Please design the left outer side wall of a cart that carries 50 t. x runs from the cart's front edge, z from the floor.

- It stands between end plates at x 47 and 5453, under the deck at z 835 and on flanges at z 170.
- Over the drive axle (x 1510, z 250) it stands on a bent seat. The seat's upper faces lie 203 from the axle at ±45°, with an outside bend radius of 80. An M24 nut on a 44 washer sits 175 down each face, in the wall's own plane, and needs a spanner.
- The wheel at x 4505 is greased from outside: leave 800 clear at the foot and 300 at z 420.
- Stop-button boxes, 80 square, at x 185 and 5315, z 690; M5 screws on a 100 square.
- A sensor at x 2750, z 500: a 15 cable way, and M5 screws 30 either side and 34 below.

Loads: 100 kN up at the seat, 70 kN up at x 4050 and at 4960. Between those two no second wall helps. We need 30 a year.

One piece of 15 mm S235, 5406 × 665 mm, is laser-cut, so every opening comes in the same cut and no joint crosses the wall.

The notch follows the seat, with an 80 mm radius at its top. A window 78 wide and 42 deep at each M24 nut leaves room for washer and spanner.

The access opening decides the strength. It is 860 mm wide at the foot and narrows at 45° to 330 mm at z 435, measured across its corners before rounding, which leaves 400 mm of wall above. There 70 kN × 620 mm / (15 × 400² / 6) = 109 MPa, before the deck helps. A rectangular opening would keep that shallow section all the way to x 4075, where the moment is larger. The 109 MPa pull right at one of the opening's two upper corners: if these were sharp, the stress there would be a multiple of that, and repeated loads could start a crack. Both corners therefore have a 50 mm radius. It holds the peak to about 1.7 times at most, 1.7 × 109 = 185 MPa, below the steel's yield of 235; the opening is still 360 mm wide at z 420.

The button boxes get 86 mm windows, 3 mm clear all round. The M5 holes are drilled and tapped after welding.

CAD program (FreeCAD, mm):

```python
"""Outer web, drawn flat: x as on the cart, y is the height above the floor, z runs outward from the wall's inner face."""

import FreeCAD as App
import Part
from FreeCAD import Vector

LENGTH = 5500
DECK_Z = 850
PLATE, RIB_T = 15, 12
UNDER_Z = DECK_Z - PLATE
END_X = 35
WEB_X0 = END_X + RIB_T
WEB_X1 = LENGTH - WEB_X0
FLANGE_Z = 155
WEB_Z = FLANGE_Z + PLATE
WEB_H = UNDER_Z - WEB_Z
AXLE_X, AXLE_Z = 1510, 250
SWIVEL_X = 4505
SEAT_N, SEAT_S, SEAT_R, SEAT_BOLT_S = 188, 330, 65, 175  # square to a 45 degree seat, and down it, from the axle
SEAT_TOP = SEAT_N + PLATE
NUT_WINDOW = (78, 42)
OPENING_HALF, OPENING_Z, OPENING_R = 430, 435, 50  # the radius eases the stress at the upper corners
STOP_X = 185
STOP_Z = 690
STOP_CUP = (80, 24)
STOP_SCREW = 50
SONAR_Z = 500
SONAR_SCREWS = [(x, -34) for x in (-30, 30)]
SIDES = (-1, 1)


def prism(points):
    """A closed outline, extruded through the plate's thickness."""
    corners = [Vector(x, y, 0) for x, y in points]
    return Part.Face(Part.makePolygon(corners + corners[:1])).extrude(Vector(0, 0, PLATE))


def round_corners(solid, r, above):
    """Fillet the upright edges that lie higher than above in y."""
    edges = [e for e in solid.Edges if e.BoundBox.ZLength > PLATE / 2 and e.CenterOfMass.y > above]
    return solid.makeFillet(r, edges)


def pierce(d, at):
    return [Part.makeCylinder(d / 2, PLATE, Vector(x, y, 0)) for x, y in at]


def window(w, h, at, r, angle=0):
    box = round_corners(Part.makeBox(w, h, PLATE, Vector(-w / 2, -h / 2, 0)), r, -h)
    return box.rotated(Vector(0, 0, 0), Vector(0, 0, 1), angle).translated(Vector(at[0], at[1], 0))


def shifted(points, x, y):
    return [(x + a, y + b) for a, b in points]


def square_of(half):
    return [(x * half, y * half) for x in SIDES for y in SIDES]


def on_seat(n, s, side=1):
    """A point n square to a wheel seat and s down along it, seen from the axle."""
    return side * (n + s) / 2**0.5, (n - s) / 2**0.5


def web_blank():
    """The wall's outline, with the wheel seat's notch and a window for each of its nuts."""
    notch = prism([on_seat(SEAT_TOP, 2 * SEAT_S, -1), on_seat(SEAT_TOP, 2 * SEAT_S), on_seat(SEAT_TOP, -SEAT_TOP)])
    notch = round_corners(notch, SEAT_R + PLATE, 0)
    for side in SIDES:
        at = on_seat(SEAT_TOP, SEAT_BOLT_S, side)
        notch = notch.fuse(window(NUT_WINDOW[0], 2 * NUT_WINDOW[1], at, 8, -45 * side))
    blank = Part.makeBox(WEB_X1 - WEB_X0, WEB_H, PLATE, Vector(WEB_X0, WEB_Z, 0))
    return blank.cut(notch.removeSplitter().translated(Vector(AXLE_X, AXLE_Z, 0)))


top_half = OPENING_HALF - (OPENING_Z - WEB_Z)
opening = prism([(SWIVEL_X - OPENING_HALF, WEB_Z), (SWIVEL_X + OPENING_HALF, WEB_Z), (SWIVEL_X + top_half, OPENING_Z),
                 (SWIVEL_X - top_half, OPENING_Z)])
opening = round_corners(opening, OPENING_R, OPENING_Z - 1)

cuts = [opening]
for x in (STOP_X, LENGTH - STOP_X):
    cuts.append(window(STOP_CUP[0] + 6, STOP_CUP[0] + 6, (x, STOP_Z), 6))
    cuts += pierce(5, shifted(square_of(STOP_SCREW), x, STOP_Z))
cuts += pierce(PLATE + 1, [(LENGTH / 2, SONAR_Z)])
cuts += pierce(5, shifted(SONAR_SCREWS, LENGTH / 2, SONAR_Z))
web = web_blank().cut(cuts).removeSplitter()

result = web
Part.show(result)
```
